- Front door of a light-tight gel cabinet with UV inside; 500 a year.
- Datum: x right from centre, z up from the cabinet's lower edge, y forward from its front face.
- Cabinet: 356 wide; header underside at z 431.
- Seal: 6 mm foam on the door, squeezed 1.6 mm by lips that end at y 11.1 round a 314 x 375 opening (z 28 to 403).
- Hinges: pins at x -182.5, y 0.5; M3 screws enter the door's left edge at y 8.5, z 72, 86, 358 and 372, and hold in a tapped steel bar, 12 x 340 x 4 mm, welded behind it.
- Latch: 16 mm barrel, 14 mm across side flats, at x 129, z 214.5.
- Viewing flap: 150 x 113, centred, lower edge at z 246; needs 2 mm below, 1 mm elsewhere.
- Interlock: the shut door holds up a plunger at x 160, z 428. Its tip is flat from y 3 to 4.5, then rises 4.6 over 6.5. A 1.5 mm drop cuts the UV, before the door's edge moves 10 mm.

The door has to shut out light, carry hinges, latch and flap, and release the interlock early. It is one 1.5 mm DC01 sheet, laser cut, bent into a 356 x 427 x 16 mm pan and powder coated.

The flanges end 1 mm short of the cabinet. The top one therefore leaves the plunger's flat tip after 3.5 mm, and 1.5 x 6.5/4.6 = 2.1 mm more gives the drop. That is 5.6 mm at the plunger, or 5.6 x 360.5/342.5 = 5.9 mm at the free edge.

The left flange has four 3.4 mm holes for the hinge screws. The latch hole is 16.4 mm round with flats 14.3 mm apart, so the barrel can't turn with the knob. A 152 x 116 mm window gives the flap its gaps.

The side flanges run full height, and the top and bottom ones stop 0.4 mm from them. The bend reliefs at the corners lie outside the foam ring, so they let no light into the chamber.

The part in build123d (millimetres):

```python
"""Door.

The part's origin is the middle of its outer face: x runs left as seen from the front, y up and z back towards the cabinet.
The places below are the whole product's: x right, y back from the middle of the cabinet's depth, z up from 65 mm below its lower edge.
"""

from itertools import pairwise
from build123d import *

T = 1.5
CORNER_GAP = 0.4
M3_CLEAR = 3.4
W, D, H = 356, 283, 483
SHELL_Z = 65
TOP = SHELL_Z + H
FRONT = -D / 2
HEAD_H = 52
HEAD_Z = TOP - HEAD_H
DOOR_H, DOOR_D, DOOR_GAP, DOOR_TOP_GAP = 427, 16, 1, 3
DOOR_Y, DOOR_Z = FRONT - DOOR_GAP - DOOR_D, HEAD_Z - DOOR_TOP_GAP - DOOR_H / 2
HINGE_Z = (144, 430)
HINGE_R = 4.5
HINGE_HOLE_Y = {-1: -8, 1: 9}
HINGE_HOLE_Z = 7
LATCH_X = 129
BARREL_D = 16
BARREL_FLATS = 14
FLAP_W, FLAP_H, FLAP_GAP, HEEL_GAP, VIEWER_Z, SIDE_DOOR_Z = 150, 113, 1, 2, 311, 119
X, Y, Z = Vector(1, 0, 0), Vector(0, 1, 0), Vector(0, 0, 1)
SIDES = (-1, 1)


def at(point, out):
    """A place on a face: z points out of it and x lies level."""
    return Location(Plane(point, x_dir=Z.cross(out) if abs(out.Z) < 1 else X, z_dir=out))


DOOR = at((0, DOOR_Y, DOOR_Z), Y)
HATCHES = [at((0, DOOR_Y, VIEWER_Z), -Y), *[at((s * W / 2, 0, SIDE_DOOR_Z), s * X) for s in SIDES]]
HINGES = [Pos(-W / 2 - HINGE_R, FRONT - DOOR_GAP / 2, z) for z in HINGE_Z]
LEAF_SCREWS = {side: [at((0, HINGE_HOLE_Y[side], s * HINGE_HOLE_Z), -X) for s in SIDES] for side in SIDES}
DOOR_SCREWS, JAMB_SCREWS = ([h * p for h in HINGES for p in LEAF_SCREWS[side]] for side in SIDES)
LATCH = at((LATCH_X, DOOR_Y, DOOR_Z), -Y)


def block(x, y, z, mode=Mode.ADD):
    """A box between two x, two y and two z; a single number is a size about the middle."""
    spans = [s if isinstance(s, tuple) else (-s / 2, s / 2) for s in (x, y, z)]
    with Locations(tuple(sum(s) / 2 for s in spans)):
        Box(*[abs(b - a) for a, b in spans], mode=mode)


def pierce(places, size, origin=Pos(), depth=7):
    """A hole (size is a diameter) or a window through the sheet at each place."""
    with Locations(*[origin.inverse() * p for p in places]):
        if isinstance(size, tuple):
            Box(*size, 2 * depth, mode=Mode.SUBTRACT)
        else:
            Hole(size / 2, depth)


def pierce_hatches(hatches, origin):
    pierce([h * Pos(0, (FLAP_H + FLAP_GAP - HEEL_GAP) / 2) for h in hatches], (FLAP_W + 2 * FLAP_GAP, FLAP_H + FLAP_GAP + HEEL_GAP), origin)


def folded(corners, width, plane, t=T):
    """A strip of sheet that is bent at each corner; its metal lies to the left of them."""
    face = [Vector(c) for c in corners]
    lefts = [Z.cross(b - a).normalized() for a, b in pairwise(face)]
    back = [p + (m + n) * t / (1 + m.dot(n)) for p, m, n in zip(face, lefts[:1] + lefts, lefts + lefts[-1:])]
    radii = [2 * t if m.cross(n).Z > 0 else t for m, n in pairwise(lefts)]
    with BuildPart() as strip:
        with BuildSketch(plane):
            Polygon(*face, *back[::-1], align=None)
            for a, b, radius in zip(face[1:], back[1:], radii):
                fillet(vertices().sort_by_distance(a)[0], radius)
                fillet(vertices().sort_by_distance(b)[0], 3 * t - radius)
        extrude(amount=width / 2, both=True)
    return strip.part


def channel(span, height):
    return [(-span / 2, height), (-span / 2, 0), (span / 2, 0), (span / 2, height)]


def pan(length, width, height, t=T, closed=True):
    """Four walls folded up from a floor; closed corners overlap, with a relief at their foot."""
    with BuildPart() as p:
        add(folded(channel(length, height), width - 4 * t, Plane.XZ, t))
        add(folded(channel(width, height), length - 4 * t, Plane.YZ, t))
        for s in SIDES if closed else ():
            block((s * (length / 2 - t), s * length / 2), width, (2 * t, height))
            block(length - 2 * t - 2 * CORNER_GAP, (s * (width / 2 - t), s * width / 2), (2 * t, height))
    return p.part


with BuildPart() as p:
    add(pan(W, DOOR_H, DOOR_D))  # a bend relief at each corner
    pierce_hatches(HATCHES[:1], DOOR)
    pierce(DOOR_SCREWS, M3_CLEAR, DOOR)
    with BuildSketch(Plane(DOOR.inverse() * LATCH)):  # flats key the latch housing
        Circle(BARREL_D / 2 + 0.2)
        Rectangle(BARREL_FLATS + 0.3, W, mode=Mode.INTERSECT)
    extrude(amount=-T, mode=Mode.SUBTRACT)

result = p.part
```
